- Sets the distance between thin fixed blade rows in a turbomolecular pump, and centres them.
- Datum: underside of the row it stands on. That row is two half-rings of 0.5 mm sheet with a rim radius of 58.5 mm.
- Ring below: ends at 0 in a Ø117.2 spigot, 1.5 mm high.
- Above, at 7 mm: either the next row, whose own ring has a Ø117.4 lip reaching 1.2 mm lower, or a flat ledge from Ø114 to Ø120.
- Housing: Ø120 bore, which centres the stack.
- Rotor blades: radius 56 mm, 60,000 rpm; they need 1 mm of clearance.
- The stack is clamped with an estimated 1.2 kN, which must go through the sheet rims so that they can't turn.
- High vacuum: gas must not stay trapped behind the ring.
- Three per pump, 6,000 a year.

The clamping force has to reach the sheet and nothing else. The ring's lip therefore reaches 1.2 mm below the sheet, while the spigot it surrounds is 1.5 mm high. The lip never touches bottom, and the rim carries 1,200 N on 544 mm², or 2.2 MPa.

The lip's Ø117.4 bore goes over both the sheet halves and the spigot below, so one diameter centres them. The top repeats the spigot for the next ring.

A ring this thin, 3 mm from bore to outside, is turned from 6061-T6 in soft jaws. Its Ø114 bore leaves 1 mm to the blade tips.

Only a narrow band at Ø119.9 guides it in the housing, with 0.05 mm a side. Below that band the outside steps back by 0.4 mm. Gas behind the stack gathers in this step and returns through three 1.5 mm holes, instead of leaking out slowly for days.

The part in CadQuery (millimetres):

```python
"""Short spacer."""

from math import cos, radians, sin
import cadquery as cq

BORE_R = 60
PLAY = 0.025  # the ring has twice this a side in the housing
SHEET_T = 0.5
SHORT_STAGE = 7
SPACER_R, RIM_R, SPACER_LIP, NEST_H, NEST_PLAY, RETURN_HOLE, RETURN_Z = 57, 58.5, 1.2, 1.5, 0.1, 1.5, 2


def polar(r, angle, z=0):
    return (r * cos(radians(angle)), r * sin(radians(angle)), z)


def radial(r, angle, z):
    """A place on the side of the pump, with its z axis pointing outward and its y axis up."""
    return cq.Plane(origin=polar(r, angle, z), xDir=polar(1, angle + 90), normal=polar(1, angle))


RETURN_HOLES = [radial(BORE_R, a, RETURN_Z) for a in (30, 150, 270)]


def nest(outer, top):
    """The top of a ring of the stack: a spigot for the lip of the next."""
    return [(outer, top - NEST_H - 0.5), (outer - 0.5, top - NEST_H), (RIM_R + NEST_PLAY, top - NEST_H),
            (RIM_R + NEST_PLAY, top), (SPACER_R, top)]


def spacer_profile(high):
    """The ring stands on a stator's rim, and its lip centres both on the ring below; gas behind the stack gathers in the outer step."""
    lip, outer = RIM_R + 2 * NEST_PLAY, BORE_R - 2 * PLAY
    return [(SPACER_R, SHEET_T), (lip, SHEET_T), (lip, -SPACER_LIP + 0.3), (lip + 0.3, -SPACER_LIP),
            (outer - 0.4, -SPACER_LIP), (outer - 0.4, RETURN_Z + 1), (outer, RETURN_Z + 1.4), *nest(outer, high)]


high = SHORT_STAGE

spacer = cq.Workplane("XZ").polyline(spacer_profile(high)).close().revolve(360, (0, 0, 0), (0, 1, 0))
for place in RETURN_HOLES:
    spacer = spacer.cut(cq.Workplane(place).circle(RETURN_HOLE / 2).extrude(-(BORE_R - SPACER_R + 1)))

result = spacer
```
